- The moving thumb of a small robot's left hand; it also drives the four fingers.
- Datum: the thumb's axis, where its fixed post leaves the palm. Post: 6 mm across, 8.7 long, with a washer 8.5 across screwed on its end.
- Servo pinion: 12 teeth, module 1, axis 16 mm above; it lies 0.3 to 6.0 mm from the palm.
- Finger gear: 20 teeth, module 1, axis 15.3 mm outward and 12.9 below, at the same distance from the palm. It turns as far as the thumb, the other way.
- Fingers span from 6.0 mm outside the palm's face to 19.5 behind it. Closed, their pads meet the thumb 4 mm inward of the datum and 31 below.
- Swing: 36 degrees each way from half open.
- Servo torque: 0.3 N m at stall.
- A silicone tube, 4.8 mm bore and 7 outside, covers the gripping part.
- 40 a year.

Wheel, arm and grip are one piece, so nothing can slip between them. With a narrow gap between wheel and arm, a mould would need slides; at 40 a year it is printed from PA12.

The finger gear and the equal swing call for a 20-tooth wheel. It is 5.7 mm wide, and at stall its teeth carry 0.3 N m / 6 mm = 50 N. Outside the wheel a 4.1 mm thick arm hooks round to the tip, 30 mm from the axis.

From there a 5 mm bar reaches back to the middle of the fourth finger and takes the silicone tube. Stall gives 0.5 N m at the thumb, or 17 N at the tip. At the bar's far end, 22.9 mm out, that makes 32 MPa, under PA12's roughly 45.

The bore is 6.3 mm, loose enough for a printed bearing, and a recess sinks the washer; the end play is 0.6 mm in all.

The model, in FreeCAD:

```python
"""Left thumb. A hooked thumb on the wheel that the servo's pinion turns; its tip reaches across the fingers and closes on their pads.

Drawn half open. X points out of the palm along the post, Y outward and Z up; the brief's datum lies at (5.5, -4.5, -88)."""

import math
import FreeCAD as App
import Part
from FreeCAD import Vector

PINION_TEETH, HAND_TEETH, GEAR_X, HAND_BACKLASH = 12, 20, (5.8, 11.5), 0.3  # module 1
HAND_SERVO = (-4.5, -72)
KNUCKLE_ANGLE = -40
THUMB_AT = (HAND_SERVO[0], HAND_SERVO[1] - (PINION_TEETH + HAND_TEETH) / 2)
THUMB_X = 16
THUMB_DISC_R = 8.5
THUMB_POST = 6
THUMB_WASHER = 8.5
THUMB_BEND, THUMB_TIP, THUMB_CROOK = (20, 200), (30, 221), (17, 214)  # radius and angle about the thumb's axis
THUMB_BAR_D = 5
THUMB_BAR_BACK = -11
PAD_T = 1
X = Vector(1, 0, 0)


def polar(r, degrees, centre=(0, 0)):
    return centre[0] + r * math.cos(math.radians(degrees)), centre[1] + r * math.sin(math.radians(degrees))


def left_of(way):
    return Vector(0, -way.z, way.y)


class Lobe(tuple):
    """An arc (y, z, r) about (y, z) in an outline; a negative r is hollow."""


def tangent(a, b):
    """The ends of the straight edge from a to b, each a corner or a lobe of an anticlockwise outline."""
    (p, ra), (q, rb) = ((Vector(0, v[0], v[1]), v[2] if isinstance(v, Lobe) else 0) for v in (a, b))
    way = q - p
    turn = -math.degrees(math.asin((rb - ra) / way.Length))
    way.normalize()
    way = App.Rotation(X, turn).multVec(way)
    return p - left_of(way) * ra, q - left_of(way) * rb


def tangent_arc(a, into, b):
    """The arc from a to b that leaves a along into."""
    chord = b - a
    angle = math.atan2(left_of(into).dot(chord), into.dot(chord))
    middle = (a + b) * 0.5 - left_of(chord) * (math.tan(angle / 2) / 2)
    return Part.Arc(a, middle, b).toShape()


def outline(*items):
    """A face in (y, z) through corners (y, z), rounded corners (y, z, radius) and lobes, anticlockwise."""
    runs = [tangent(a, b) for a, b in zip(items, items[1:] + items[:1])]
    turns = []
    for item, (p, a), (b, q) in zip(items, runs[-1:] + runs, runs):
        into, away = (a - p).normalize(), (q - b).normalize()
        if not isinstance(item, Lobe) and len(item) > 2:
            back = item[2] * math.tan(into.getAngle(away) / 2)
            a, b = a - into * back, b + away * back
        turns.append((a, into, b))
    edges = []
    for (a, into, b), following in zip(turns, turns[1:] + turns[:1]):
        if (b - a).Length > 1e-6:
            edges.append(tangent_arc(a, into, b))
        if (following[0] - b).Length > 1e-6:
            edges.append(Part.LineSegment(b, following[0]).toShape())
    return Part.Face(Part.Wire(edges))


def flank(teeth, radius, backlash):
    """Half the angle that an involute tooth of module 1 and 20 degrees takes at a radius."""
    involute = lambda a: math.tan(a) - a
    base = teeth / 2 * math.cos(math.radians(20))
    return (math.pi / 2 - backlash / 2) / teeth + involute(math.radians(20)) - involute(math.acos(min(1, base / radius)))


def spur(teeth, numbers, first, centre):
    """The corners of the teeth with these numbers; tooth 0 points at the angle first."""
    radii = [teeth / 2 + h for h in (-1.25, -0.4, 0, 0.45, 0.9)]
    steps = [(r, -1) for r in radii] + [(r, 1) for r in radii[::-1]]
    return [polar(r, first + k * 360 / teeth + hand * math.degrees(flank(teeth, r, HAND_BACKLASH)), centre) for k in numbers for r, hand in steps]


THUMB_TOOTH = KNUCKLE_ANGLE + 180 / HAND_TEETH

bend, tip, crook = (polar(*place, THUMB_AT) for place in (THUMB_BEND, THUMB_TIP, THUMB_CROOK))

corners = [Vector(GEAR_X[0], y, z) for y, z in spur(HAND_TEETH, range(HAND_TEETH), THUMB_TOOTH, THUMB_AT)]
gear = Part.Face(Part.makePolygon(corners + corners[:1])).extrude(X * (GEAR_X[1] - GEAR_X[0]))

spacer = Part.makeCylinder(7, 0.4, Vector(GEAR_X[1], *THUMB_AT), X)

arm = outline(Lobe((*THUMB_AT, THUMB_DISC_R)), Lobe((*bend, 4)), Lobe((*tip, THUMB_BAR_D / 2 + PAD_T)), (*crook, 5))
arm = arm.extrude(X * (THUMB_X - GEAR_X[1] - 0.4))
arm.translate(X * (GEAR_X[1] + 0.4))

bar = Part.makeCylinder(THUMB_BAR_D / 2, THUMB_X - THUMB_BAR_BACK, Vector(THUMB_BAR_BACK, *tip), X)
bar = bar.makeFillet(1, [e for e in bar.Edges if e.CenterOfMass.x < THUMB_BAR_BACK + 0.1])

thumb = gear.multiFuse([spacer, arm, bar]).removeSplitter()
thumb = thumb.cut(Part.makeCylinder((THUMB_POST + 0.3) / 2, THUMB_X - GEAR_X[0], Vector(THUMB_X, *THUMB_AT), -X))
thumb = thumb.cut(Part.makeCylinder((THUMB_WASHER + 0.6) / 2, 2.1, Vector(THUMB_X, *THUMB_AT), -X))

result = thumb.removeSplitter()
Part.show(result)
```
